The battery and plugs of a small foam glider lie in a bay in the wing's underside, which needs a cover that the pilot removes by hand for each charge; 300 are needed a year. It sits on a ledge in a recess 3 to 4 mm deep. From the middle of the recess's front edge, that edge runs 32 mm to each side, the sides slant back to 84 mm out at 26 mm aft, and the straight back edge lies 59 mm aft, all corners having a 5 mm radius. A finger well 22 mm wide reaches 8 mm under the left end and opens the recess's edge there. The battery has its own strap, but its 0.5 g balance plug lies loose on its lead and only the cover keeps it in. Air at up to 20 m/s passes below.

The battery is strapped, so the cover carries only its own weight, that of the loose plug (0.005 N) and the air. At full dynamic pressure that is 245 Pa × 0.0086 m², about 2 N. Latches or magnets would add pieces for very little load.

The lid is therefore a slice of EPP, laser-cut from 4 mm sheet and held by its own squeeze. Its outline is the recess's, enlarged by 0.4 mm all round. The foam compresses as it is pressed in and grips along the edge, except for the 22 mm at the finger well. A fingertip in the well lifts the left end, and the rest peels out.

At 4 mm the lid fills the recess at its deepest. At the shallow outer ends it stands up to about 1 mm proud, which I accept to keep one plain sheet thickness. The grip after many removals is still to be tested.

The part in OpenSCAD (millimetres):

```openscad
// Battery lid. It shuts the battery's bay and both plug wells.

$fn = 96;

APEX_Y = 99;
STRIP_SWEEP = 26.6;
BAY_R = 5;
BATTERY_BAY = [32, 123, 158];  // half width, front, back
PLUG_WELL = [26, 73, 142, 176];  // x from, x to, front, back: at each end of the battery, with 16 for a finger on both sides of the plug
LID_THICK = 4;
LID_LEDGE = 3;
LID_SQUEEZE = 0.4;
LID_STRIP_WALL = 5;
SCOOP_LAP = 8;
BATTERY_LID = [PLUG_WELL[1] + LID_LEDGE + SCOOP_LAP, BATTERY_BAY[1] - LID_LEDGE, PLUG_WELL[3] + LID_LEDGE];  // half width, front, back
STRIP_SLOPE = tan(STRIP_SWEEP);

// A centred oblong whose front corners are cut to follow the carbon strips that sweep back through the wing on both sides.
function shouldered(half, front, back) =
    let (
        apex = APEX_Y + LID_STRIP_WALL,
        side = [
            [(front - apex) / STRIP_SLOPE, front],
            [half, apex + half * STRIP_SLOPE],
            [half, back]
        ]
    )
    concat(side, [for (i = [2:-1:0]) [-side[i][0], side[i][1]]]);

// A slice of foam, cut oversize, that sticks in its recess; the origin is the middle of the recess's front edge, 0.4 behind the lid's own.
module lid_slice(corners, radius) {
    linear_extrude(height = LID_THICK)
        translate([0, -corners[0][1]])
            offset(r = radius + LID_SQUEEZE)
                offset(delta = -radius)
                    polygon(corners);
}

lid_slice(shouldered(BATTERY_LID[0], BATTERY_LID[1], BATTERY_LID[2]), BAY_R);
```
